A compact air cylinder needs its rear end closed by a piece that also stops the piston. All heights are from the body's rear face.

- The body has a 45 mm hole from the rear face up to a ledge at 6.5 mm. The hole's top 1.1 mm is a lead-in, which widens to 45.8 mm at the ledge. Above the ledge is the 50 mm bore.
- The piece goes in through the bore, from the front.
- The piston's rear face must stop at 11 mm. It has a 12.6 mm hole at its centre.
- At rest, air must reach most of the piston's face.
- A 2 mm air hole in the bore wall, centred at 10 mm, must stay open.
- Nothing may project past the rear face, which bolts to a frame.
- The joint seals filtered air at up to 10 bar, with a 15 bar test: 2,945 N toward the rear.
- Quantity: 3,000 a year.

Pressure always pushes this cover toward the ledge, so a flange can carry the load and no screws are needed. The flange is 49.8 mm across, passes down the bore and bears on about 254 mm²: 2,945 / 254 = 12 MPa.

Below it, a band 0.06 mm larger than the hole is a press fit that keeps the cover from lifting. An O-ring groove, 2.1 mm wide on a 42.6 mm root, lies nearer the rear face. The cover ends 0.3 mm inside that face, clear of the frame.

The flange's top is at 8.6 mm, just under the air hole's lower edge at 9 mm. A 22 mm boss rises from it to stop the piston and leaves the rest of the face open to air.

It is turned from 6061-T6 bar, with groove, press band and bearing face in one chucking so that they run true, then chromated.

CAD program (build123d, mm):

```python
"""Rear cover."""

from build123d import *

BORE = 50
STROKE = 30
EDGE = 0.3  # broken edges and small lead-ins
REAR_SEAT_D, LEDGE_Z = 45, 6.5  # the bore ends on a solid ledge, which carries the rear cover
MIDDLE = 38.5
PISTON_L = 25
PISTON_Z = MIDDLE - (STROKE + PISTON_L) / 2  # retracted
SEAT_PLAY = 0.1  # across the diameter, below the pressed band; the body's anodising takes a quarter of it
GLAND_DEPTH = 1.2
GLAND_W = 2.1
COVER_SUNK = 0.3  # stays clear of the mounting face
COVER_GLAND_Z, COVER_BAND_Z, COVER_PRESS = 1.1, 3.5, 0.06  # the pressed band only keeps it from lifting; air and piston push it onto the ledge
COVER_D, COVER_TOP = 49.8, 8.6  # its flange, which goes in through the bore
STOP_D = 22


def half_section(*points):
    """The half section of a round piece, through (diameter, z) points."""
    with BuildSketch(Plane.XZ) as section:
        with BuildLine():
            Polyline([(d / 2, z) for d, z in points], close=True)
        make_face()
    return section.sketch


def band(d0, d1, z, width):
    """The section of a square groove."""
    return half_section((d0, z), (d1, z), (d1, z + width), (d0, z + width))


spigot, tight = REAR_SEAT_D - SEAT_PLAY, REAR_SEAT_D + COVER_PRESS
with BuildPart() as cover:
    revolve(half_section(
        (0, COVER_SUNK), (spigot - 2 * EDGE, COVER_SUNK), (spigot, COVER_SUNK + EDGE), (spigot, COVER_BAND_Z - EDGE), (tight, COVER_BAND_Z),
        (tight, LEDGE_Z), (COVER_D - 2 * EDGE, LEDGE_Z), (COVER_D, LEDGE_Z + EDGE), (COVER_D, COVER_TOP - EDGE),
        (COVER_D - 2 * EDGE, COVER_TOP), (STOP_D, COVER_TOP), (STOP_D, PISTON_Z - EDGE), (STOP_D - 2 * EDGE, PISTON_Z), (0, PISTON_Z)), Axis.Z)
    revolve(band(REAR_SEAT_D - 2 * GLAND_DEPTH, BORE, COVER_GLAND_Z, GLAND_W), Axis.Z, mode=Mode.SUBTRACT)

result = cover.part
```
